A chain drive on an underwater crawler runs in an oil-filled case that is screwed to a flat steel plate. This part is the case's foot, between its thin wall and the plate's rubber gasket.

- The case's wall is 3 mm stainless sheet, standing upright on this part. It follows an oval with straight sides: two half circles, 68 mm inside radius, with centres 263.7 mm apart.
- Nothing may stand inside that oval, where chain and bearing sit.
- The plate has ten M6 tapped holes. Three lie on each long side, 80 mm from the centre line: one beside each centre and one midway. Two more lie round each end, 80 mm from its centre and 30° either side of the centre line.
- The gasket is 3 mm NBR, squeezed to 2.5 mm.
- Oil inside stands 0.2 bar above the water outside.
- The case comes off to service the chain. 40 a year.

The foot must press a gasket evenly and carry a welded wall. It is a flat ring of 6 mm stainless 304, laser-cut in one piece, so there is no joint for oil to creep through. At twice the wall's thickness, it pulls less out of flat when the wall is welded on.

The inner edge follows the wall's inside, at 68 mm. The outer edge is at 89 mm. That leaves 18 mm outside the wall for the M6 screws: a 10 mm head on the 80 mm line stays 4 mm off the wall, which leaves room for the weld.

The ten holes are 6.6 mm, enough play to find the plate's threads after welding. Between the long sides' screws, 132 mm apart, the upright wall stiffens the ring.

Both outer edges are broken by 0.3 mm, since hands hold the case there when it comes off.

The model, in CadQuery:

```python
"""Case flange."""

import math
import cadquery as cq

CLEAR = {3: 3.2, 4: 4.5, 5: 5.5, 6: 6.6, 8: 9, 10: 11, 12: 13.5}
EDGE_BREAK = 0.3  # ISO 13715: the free edges of pieces that are not tumbled are broken by so much
MOTOR_AT = (-58, 247)
CHAIN_TAKE_UP = 10
CHAIN_SPAN = math.hypot(*MOTOR_AT)
CASE_R = 68
CASE_FLANGE_R = 89
CASE_FLANGE_T = 6
CASE_SCREW_R = 80
CASE_SPAN = CHAIN_SPAN + CHAIN_TAKE_UP
CASE_HOLES = ([(x * CASE_SPAN, s * CASE_SCREW_R) for x in (0, 0.5, 1) for s in (-1, 1)]
              + [(x + way * CASE_SCREW_R * math.cos(math.pi / 6), s * CASE_SCREW_R / 2) for x, way in ((0, -1), (CASE_SPAN, 1)) for s in (-1, 1)])


def outline_edges(plate):
    """The edges round both faces of a plate that lies across z."""
    return plate.faces("|Z").edges()


edge_break = EDGE_BREAK
t = CASE_FLANGE_T

middle = (CASE_SPAN / 2, 0, 0)
plate = cq.Workplane("XY", origin=middle).slot2D(CASE_SPAN + 2 * CASE_FLANGE_R, 2 * CASE_FLANGE_R).extrude(t)
opening = cq.Workplane("XY", origin=middle).slot2D(CASE_SPAN + 2 * CASE_R, 2 * CASE_R).extrude(t)
holes = cq.Workplane("XY").pushPoints(CASE_HOLES).circle(CLEAR[6] / 2).extrude(t)

result = outline_edges(plate).chamfer(edge_break).cut(opening).cut(holes)
```
